Sheet guards cover the gears of a welding positioner. They are round sleeves of 3 mm steel that stand on flat plates, and each is held by two of these small fixings. One design should suit all of them: 8 per machine, 160 a year.

- It is welded to the outside of the sleeve, flush with its end. The sleeves' outside radii are 81, 93 and 413 mm.
- It is held by one M6 hexagon screw in a thread 20 mm outside the sleeve's surface.
- A 10 mm socket must fit over the screw head beside the weld.
- A pair carries a guard of up to 4 kg, in any position, as some of the guards tilt with the machine.
- Fitters reach past the fixings with bare hands.

With 4 kg on two screws, strength decides nothing here. What matters is that one piece fits three radii and is quick to weld.

It is a flat 32 × 32 mm square, laser-cut from 3 mm S235, the same thickness as the sleeves, so that both sides of the weld heat alike. The edge at the sleeve is straight. On the smallest sleeve, radius 81 mm, its corners stand off by 81 − √(81² − 16²) = 1.6 mm, which a fillet weld bridges. On the largest the gap is 0.3 mm. Three shaped edges would gain nothing.

The 6.6 mm hole lies 20 mm from that edge. The screw head then ends about 14 mm from the sleeve, enough for a socket and the weld. The two outer corners are rounded to 8 mm for the fitters' hands.

The part in build123d (millimetres):

```python
"""Guard tab."""

from build123d import *

CLEAR = {3: 3.4, 4: 4.5, 5: 5.5, 6: 6.6, 8: 9, 10: 11, 12: 13.5, 16: 17.5, 20: 22}
GUARD_T = 3
GUARD_TAB = 32
GUARD_TAB_HOLE = 20
CUT = Mode.SUBTRACT


def through(points, d):
    """Holes along z through the part that is being built."""
    with Locations(*points):
        Cylinder(d / 2, 1000, mode=CUT)


with BuildPart() as tab:
    with BuildSketch() as outline:
        Rectangle(GUARD_TAB, GUARD_TAB, align=(Align.MIN, Align.CENTER))
        fillet(outline.vertices().group_by(Axis.X)[-1], 8)
    extrude(amount=GUARD_T)
    through([(GUARD_TAB_HOLE, 0)], CLEAR[6])

result = tab.part
```
